A servo closes a robot's jaws through this pinion. It is screwed to the servo's horn, a 20 mm disc with four M3 threads on a 14 mm circle, 2.5 mm deep, and a screw head 5.7 mm across in the middle. Measured outward from the horn's face, a fixed plate with a 22 mm hole ends at 1.1 mm. Two nuts pressed into that plate, 6.3 mm across and 15.5 mm from the horn's axis, reach on to 2.6 mm. The jaw to be driven lies from 3.1 to 5.1, with 0.4 mm of play each way. The jaw has 13 teeth of a 25-tooth gear, module 1.5 at 20 degrees, on an axis 31.5 mm away. The torque is 0.77 N m when gripping and 1.76 stalled. The pinion is greased, works indoors, and is needed 300 times a year.

The distance between the axes fixes the count: 2 x 31.5 / 1.5 - 25 = 17 teeth, which is also the fewest that a 20 degree cutter makes without undercutting. They measure 28.5 mm across the tips, too wide for the plate's hole. A plain 20 mm hub, 3.2 mm high, therefore passes through it and carries the teeth beyond, 0.6 mm clear of the nuts.

The toothed part is 3.8 mm wide and covers 1.9 mm of the jaw, or 1.5 at the end of its play. Gripping puts 0.77 / 0.01275 = 60 N on a tooth, at worst about 60 / (1.5 x 1.5 x 0.3) = 90 MPa. A stall gives about 205, still below the 275 MPa or so at which 6061-T6 yields.

I turn the blank from bar and hob the teeth. Four 3.4 mm holes run right through, with 2.2 mm of metal between them and the tooth roots, and an 8 mm bore clears the middle screw. At 7 mm overall, M3 x 10 screws reach through the full depth of the horn.

CAD program (FreeCAD, mm):

```python
"""Grip pinion. Origin on the free face of the teeth; the hub's end, at z = 7, sits on the horn."""

import math
import FreeCAD as App
import Part
from FreeCAD import Vector

M3_CLEAR = 3.4
HORN_D = 20
HORN_PCD = 14
HORN_EYE = 8  # middle hole of the horn pattern
BACKLASH = 0.15
GRIP_MODULE = 1.5
GRIP_PINION = 17
PINION_FACE, PINION_HUB_H = 3.8, 3.2


def polar(r, angle):
    return Vector(r * math.cos(math.radians(angle)), r * math.sin(math.radians(angle)), 0)


def horn_pattern(height, turn=0, d=M3_CLEAR, eye=HORN_EYE):
    holes = [Part.makeCylinder(eye / 2, height)]
    for k in range(4):
        holes.append(Part.makeCylinder(d / 2, height, polar(HORN_PCD / 2, turn + k * 90)))
    return holes


def gear(module, count, first=0, backlash=BACKLASH, shift=0):
    """Root circle and 20 degree involute teeth, from the angle first onward."""
    pitch, middle = module * count / 2, module * (count / 2 + shift)
    base, root, tip = pitch * math.cos(math.radians(20)), middle - 1.25 * module, middle + module
    thick = module * (math.pi / 2 + 2 * shift * math.tan(math.radians(20))) - backlash

    def involute(r):
        return math.sqrt((r / base) ** 2 - 1) - math.acos(base / r)

    def flank(r):
        return math.degrees(thick / (2 * pitch) + involute(pitch) - involute(r))

    low = max(base, root)
    mid = middle if low < middle - module / 2 else (low + tip) / 2
    step = 360 / count
    edges = []
    for k in range(count):
        a = first + k * step
        if low > root:
            edges.append(Part.LineSegment(polar(root, a - flank(low)), polar(low, a - flank(low))).toShape())
        edges.append(Part.Arc(*[polar(r, a - flank(r)) for r in (low, mid, tip)]).toShape())
        edges.append(Part.Arc(polar(tip, a - flank(tip)), polar(tip, a), polar(tip, a + flank(tip))).toShape())
        edges.append(Part.Arc(*[polar(r, a + flank(r)) for r in (tip, mid, low)]).toShape())
        if low > root:
            edges.append(Part.LineSegment(polar(low, a + flank(low)), polar(root, a + flank(low))).toShape())
        edges.append(Part.Arc(polar(root, a + flank(low)), polar(root, a + step / 2),
                              polar(root, a + step - flank(low))).toShape())
    return Part.Face(Part.Wire(edges))


pinion = gear(GRIP_MODULE, GRIP_PINION).extrude(Vector(0, 0, PINION_FACE))
hub = Part.makeCylinder(HORN_D / 2, PINION_HUB_H, Vector(0, 0, PINION_FACE))
pinion = pinion.fuse(hub).removeSplitter()
pinion = pinion.cut(horn_pattern(PINION_FACE + PINION_HUB_H))

result = pinion
Part.show(result)
```
